- Worktop slat, three to each sliding half of a potting table.
- Datum: the half's joint end, on the worktop surface, at the slat's centreline.
- The end rail's edge is 500 mm from the datum. It has a slot 77 mm wide, 8.2 mm high and 19 mm deep, centred 11 mm below the surface.
- A batten, 18 mm thick, crosses below at 50 mm from the datum; its top is 15 mm below the surface. It has two 4.5 mm holes, 22 mm either side of the centreline, for 3.5 x 30 mm screws.
- Slats repeat every 105.75 mm.
- The slat's end must stay flush at the joint in wet and dry weather, though the end rail swells by about 0.5 mm.
- Load: 83 N spread over it.
- Number needed: 12,000 a year.

The flush end decides how the slat is held: fixed near the joint and free at the far end. Two screws from the batten set it. At the other end a dry tongue, 69 x 8 mm, enters the rail's slot by 18 mm, with 1 mm left at the bottom. The slat's shoulder stops 2.75 mm short of the rail, so a swelling rail cannot push it.

It is oiled acacia, 103 x 15 mm. The width leaves 2.75 mm between slats, room for 2.7% swelling. The thickness fills the space above the batten, and over the 450 mm span the load gives 83 x 450 / 8 / 3,862 = 1.2 MPa.

The tongue is flush with the underside, which puts it at the slot's height and lets it be cut from one face. The pilots are 2.5 mm wide and 12.5 mm deep; the screw tips stay 3 mm below the worktop.

The model, in FreeCAD:

```python
"""Top slat. Its tongue floats dry in the end rail, toward +x; the batten alone sets it, so its end stays flush at the joint in any weather.

The origin is the middle of the slat without its tongue, with the worktop surface up: the brief's datum is at x = -248.625, y = 0, z = 7.5.
"""

import FreeCAD as App
import Part
from FreeCAD import Vector

LENGTH = 1200
DEPTH = 520
EASE = 1.5  # radius on the edges of the wood
ROOM = 1
SLAT_TENON = (70, 8, 18)
RELIEF_R = 3.5  # the cutter runs out into both edges of the tongue, so that no wood is left in the corners at the shoulder
PILOT = 2.5
SLAT_SCREW = 30
SLAT_T = 15
BATTEN_T = 18
SLAT_SCREW_YS = (-22, 22)
SLAT_PILOT_DEPTH = SLAT_SCREW - BATTEN_T + ROOM / 2
STILE_W = 100
TOP_RAIL_W = 100
TOP_SLAT_W = 103
HALF = LENGTH / 2
PANEL_W = DEPTH - 2 * STILE_W
TOP_GAP = (PANEL_W - 3 * TOP_SLAT_W) / 4  # room for wet slats to swell
TOP_SLAT_L = HALF - TOP_RAIL_W - TOP_GAP
TOP_BATTEN_X = 50
SLAT_TONGUE = (SLAT_TENON[0] - ROOM, SLAT_TENON[1], SLAT_TENON[2] + TOP_GAP)  # the tenon with room to swell, and long enough to bridge the gap
SLAT_TENON_Z = (SLAT_TENON[1] - SLAT_T) / 2  # flush with the slat's underside


def board(length, width, height):
    """Moulded stock along x, with eased edges."""
    box = Part.makeBox(length, width, height, Vector(-length / 2, -width / 2, -height / 2))
    edges = [e for e in box.Edges if abs(e.tangentAt(e.FirstParameter).x) > 0.99]
    return box.makeFillet(EASE, edges)


def tenoned(length, width, height, tenon, z=0):
    """A board with a tenon beyond its +x end."""
    wide, thick, long = tenon
    x, y = length / 2, wide / 2
    bottom = z - thick / 2
    a = Vector(x, -y, bottom)
    b = Vector(x + 2 * RELIEF_R, -y, bottom)
    c = Vector(x + long, -y, bottom)
    d = Vector(x + long, y, bottom)
    e = Vector(x + 2 * RELIEF_R, y, bottom)
    f = Vector(x, y, bottom)
    outline = Part.Wire([
        Part.Arc(a, Vector(x + RELIEF_R, -y + RELIEF_R, bottom), b).toShape(),
        Part.makeLine(b, c),
        Part.makeLine(c, d),
        Part.makeLine(d, e),
        Part.Arc(e, Vector(x + RELIEF_R, y - RELIEF_R, bottom), f).toShape(),
        Part.makeLine(f, a),
    ])
    tongue = Part.Face(outline).extrude(Vector(0, 0, thick))
    return board(length, width, height).fuse(tongue).removeSplitter()


pilots = [
    Part.makeCylinder(PILOT / 2, SLAT_PILOT_DEPTH, Vector(TOP_BATTEN_X - TOP_SLAT_L / 2, y, -SLAT_T / 2))
    for y in SLAT_SCREW_YS
]

slat = tenoned(TOP_SLAT_L, TOP_SLAT_W, SLAT_T, SLAT_TONGUE, SLAT_TENON_Z).cut(pilots)

result = slat
Part.show(result)
```
